- Job: takes the belt drive of a tablet press and passes it to a cone clutch. With the clutch open, it spins freely on a standing shaft.
- Datum: x = 0 is the outer face of the first bearing; x runs toward the clutch.
- Bearings: two 6005 (25 x 47 x 12 mm), at x = 0 to 12 and 20 to 32.
- Belt: section A to ISO 4183, 13 mm wide, datum diameter 160 mm, centred at x = 15.
- Clutch lining: 12° to the axis, radius 62.0 mm at x = 38 and 65.8 mm at x = 56. It creeps up to 3 mm toward x = 0 as it wears.
- Fixed neighbours: the screw heads on a bearing cap end at x = -4 and a shifting fork starts at x = 60.
- Loads: 500 N clutch thrust toward x = 0, 20 N m driving, up to 40 N m braking, 994 rpm.
- Dry, some belt dust. 60 a year.

The lining needs a hard-wearing, dry friction face that runs true to the belt and the bearings. Cast iron gives that face. The part is turned from 170 mm bar, with the cone, the groove and the inner bearing seat cut in one chucking.

The groove's centre lies 1 mm from the middle of the bearing pair, so both bearings share the belt pull almost equally.

The groove follows ISO 4183: it has 38° between its flanks and is 11 mm wide at the 160 mm datum diameter, which makes it 13.3 mm wide at the rim. A groove that copies the belt's own section, with 40° and 13 mm at the rim, would be 2° too open and, at 10.6 mm, 0.4 mm too narrow at the datum diameter.

An 8 mm land, bored 41 mm, stands between the two 47 mm seats. It keeps the outer rings apart and passes the 500 N thrust to the first bearing.

The conical seat starts at x = 32, 6 mm before the lining. The 3 mm of wear travel therefore never brings the lining to the bottom. The body ends at x = 56, 4 mm short of the fork. There the wall round the cone is still about 8 mm thick.

The model, in FreeCAD:

```python
"""Clutch pulley.

The finished part's axis is z, with z = 0 at the groove's centre and z rising toward the clutch: the brief's x is z + 15.
The constants count along the shaft from another point, where the brief's x = 0 is 120.
"""

import math
import FreeCAD as App
import Part
from FreeCAD import Vector


def tan(angle):
    return math.tan(math.radians(angle))


PULLEY_X = 120
BELT_X = 135
LARGE_PULLEY_D = 160
GROOVE_W, GROOVE_ANGLE = 11, 38  # width at the datum diameter, and angle between the flanks
BELT_TOP = 3.3
CONE_X, CONE_R, CONE_ANGLE = (158, 176), 62, 12


def v_groove(d, z):
    """ISO 4183 section A, for datum diameters over 118, as points of a pulley's rim."""
    rim, slope = d / 2 + BELT_TOP, tan(GROOVE_ANGLE / 2)
    mouth, floor = GROOVE_W / 2 + BELT_TOP * slope, GROOVE_W / 2 - (12 - BELT_TOP) * slope
    return [(rim, z - mouth), (rim - 12, z - floor), (rim - 12, z + floor), (rim, z + mouth)]


def cone_r(x):
    return CONE_R + (x - CONE_X[0]) * tan(CONE_ANGLE)


rim = LARGE_PULLEY_D / 2 + BELT_TOP
end = CONE_X[1]

# Half section as (r, z), with its chamfers
outside = [
    (44, PULLEY_X), (45, PULLEY_X + 1), (45, 124),
    (rim - 0.5, 124), (rim, 124.5),
    *v_groove(LARGE_PULLEY_D, BELT_X),
    (rim, 145.5), (rim - 0.5, 146),
    (74, 146), (74, end - 1), (73, end),
]
cone = [(cone_r(end), end), (cone_r(152), 152)]
# two 6005 bearings
bore = [
    (24, 152), (23.5, 151.5), (23.5, 140),
    (20.5, 140), (20.5, 132),
    (23.5, 132), (23.5, PULLEY_X + 0.5), (24, PULLEY_X),
]

points = [Vector(r, 0, z) for r, z in outside + cone + bore]
profile = Part.Face(Part.makePolygon(points + points[:1]))
pulley = profile.revolve(Vector(0, 0, 0), Vector(0, 0, 1), 360)

# Round the corner at the bottom of the cone
corner = [e for e in pulley.Edges
          if isinstance(e.Curve, Part.Circle) and abs(e.Curve.Radius - cone_r(152)) < 1e-3]
pulley = pulley.makeFillet(2, corner)

result = pulley.translated(Vector(0, 0, -BELT_X))
Part.show(result)
```
